- Joins the two lenses of a pair of rimless eyeglasses over the nose and carries both nose-pad wires.
- Datum: middle of the glasses, level with the lens fronts at the fixings; x sideways, y rearward.
- Lenses: nose-side edges at x = ±9. The fronts are nearly flat here, and come forward by 2.3 degrees going outward.
- Fixing pins, two per lens: 0.9 mm diameter with a 0.4 mm foot, at x = ±11.55 and ±14.05, pointing rearward square to the lens.
- Pad wires: 1 mm diameter, leaving rearward at x = ±4.9, y = -0.6, leaning 14 degrees toward the middle.
- Load: 5 N at one lens centre (x = 32.7), fore and aft, with the other lens held.
- No fastening may show from the front. Sweat and skin oil; no nickel.
- 20,000 a year.

The 5 N load settles the section. At the far lens's inner pin the lever is 32.7 + 11.55 = 44.25 mm, so the bar sees 221 N mm. I make it of grade 2 titanium, 2.8 mm high and 1.5 mm thick: 210 MPa where solid, and about 280 MPa if the pin's seat counts as an empty hole. That is just over the 275 MPa minimum yield, so the weld has to help and the joint must be tested.

The bar is blanked from strip and bowed. Its ends lie flat on the lenses, and the middle stands about 1.3 mm further forward over the nose. At 30 mm long, it reaches just past the outer pins.

Pins and wires sit in blind holes drilled from the back, 0.05 mm over size. The pin seats are 0.4 mm deep. The wire seats are 0.8 mm deep and leave 0.7 mm of metal, so the front stays plain. A 0.15 mm bevel round each mouth takes the weld. The end corners are rounded to 0.5 mm.

The model, in CadQuery:

```python
"""Bridge."""

from math import asin, cos, degrees, radians, sin, tan
import cadquery as cq

LENS_W = 47
LENS_GAP = 18
LENS_T, LENS_R = 2, 130
WRAP = 6.5
EDGE_DEPTH = LENS_W ** 2 / 8 / LENS_R + LENS_T / 2  # the middle of the edge lies so far behind the front of the lens
LENS_X = (LENS_GAP + LENS_W * cos(radians(WRAP))) / 2 + EDGE_DEPTH * sin(radians(WRAP))
HOLE_PITCH = 2.5
PIN_D = 0.9
SEAT_PLAY, SEAT_BEVEL, PIN_SEAT, ARM_SEAT = 0.05, 0.15, 0.4, 0.8  # blind seats place pins and arms; the weld lies in the bevel
BRIDGE_SEAT = 12.8  # middle of a pair of holes, from the nose
BRIDGE_L, BRIDGE_H = 30, 2.8
BRIDGE_T = 1.5
BOW_X, BOW_ANGLE, CROWN_R, HEEL_R = 8, 14, 15, 4
CORNER_R = 0.5
WIRE_D = 1
ARM_ROOT = 3

SPHERE_X = LENS_X - LENS_R * sin(radians(WRAP))  # centre of the left lens's curve
SEAT_YAW = degrees(asin((BRIDGE_SEAT - SPHERE_X) / LENS_R))
HEEL, BRIDGE_END = ((x, (x - BRIDGE_SEAT) * tan(radians(SEAT_YAW)) - BRIDGE_T / 2) for x in (BOW_X, BRIDGE_L / 2))
CROWN = (0, HEEL[1] - BOW_X * tan(radians(BOW_ANGLE)))


def beside(point, angle, along, out):
    """A point moved along a line at this angle, and out towards the back."""
    a = radians(angle)
    return (point[0] + along * cos(a) - out * sin(a), point[1] + along * sin(a) + out * cos(a))


def bar_side(out):
    """Crown, heel and end of a line beside the middle of the bar, seen from above."""
    half_turn = radians(BOW_ANGLE - SEAT_YAW) / 2
    return [
        beside(CROWN, 0, 0, out / cos(radians(BOW_ANGLE))),
        beside(HEEL, (BOW_ANGLE + SEAT_YAW) / 2, 0, out / cos(half_turn)),
        beside(BRIDGE_END, SEAT_YAW, 0, out),
    ]


def seat(point, angle, diameter, depth):
    """A bevelled blind hole, open towards the back of the bridge."""
    a = radians(angle)
    plane = cq.Plane(origin=(*point, 0), xDir=(cos(a), sin(a), 0), normal=(-sin(a), cos(a), 0))
    bevel_r = diameter / 2 + SEAT_BEVEL
    bevel = cq.Solid.makeCone(bevel_r, 0, bevel_r, plane.origin, plane.zDir * -1)
    return (
        cq.Workplane(plane).circle(diameter / 2).extrude(-depth)
        .union(cq.Workplane(obj=bevel))
        .union(cq.Workplane(plane).circle(bevel_r).extrude(depth))
    )


back, front = bar_side(BRIDGE_T / 2), bar_side(-BRIDGE_T / 2)
outline = (
    [(-x, y) for x, y in back[:0:-1]] + back
    + front[::-1] + [(-x, y) for x, y in front[1:]]
)
bridge = cq.Workplane("XY").polyline(outline).close().extrude(BRIDGE_H / 2, both=True)

# the bends of the bar
for (crown, heel, _), out in ((back, BRIDGE_T / 2), (front, -BRIDGE_T / 2)):
    for x, y, radius in (
        (-heel[0], heel[1], HEEL_R + out),
        (heel[0], heel[1], HEEL_R + out),
        (crown[0], crown[1], CROWN_R - out),
    ):
        bridge = bridge.edges(cq.selectors.NearestToPointSelector((x, y, 0))).fillet(radius)

bridge = bridge.faces("<X or >X").edges("not |Z").fillet(CORNER_R)

# pins and arms
seats = [
    seat(beside((BRIDGE_SEAT, 0), SEAT_YAW, way * HOLE_PITCH / 2, 0), SEAT_YAW, PIN_D + SEAT_PLAY, PIN_SEAT)
    for way in (-1, 1)
]
seats.append(seat(beside(HEEL, BOW_ANGLE, -ARM_ROOT, BRIDGE_T / 2), BOW_ANGLE, WIRE_D + SEAT_PLAY, ARM_SEAT))
for tool in seats:
    bridge = bridge.cut(tool).cut(tool.mirror("YZ"))

result = bridge
```
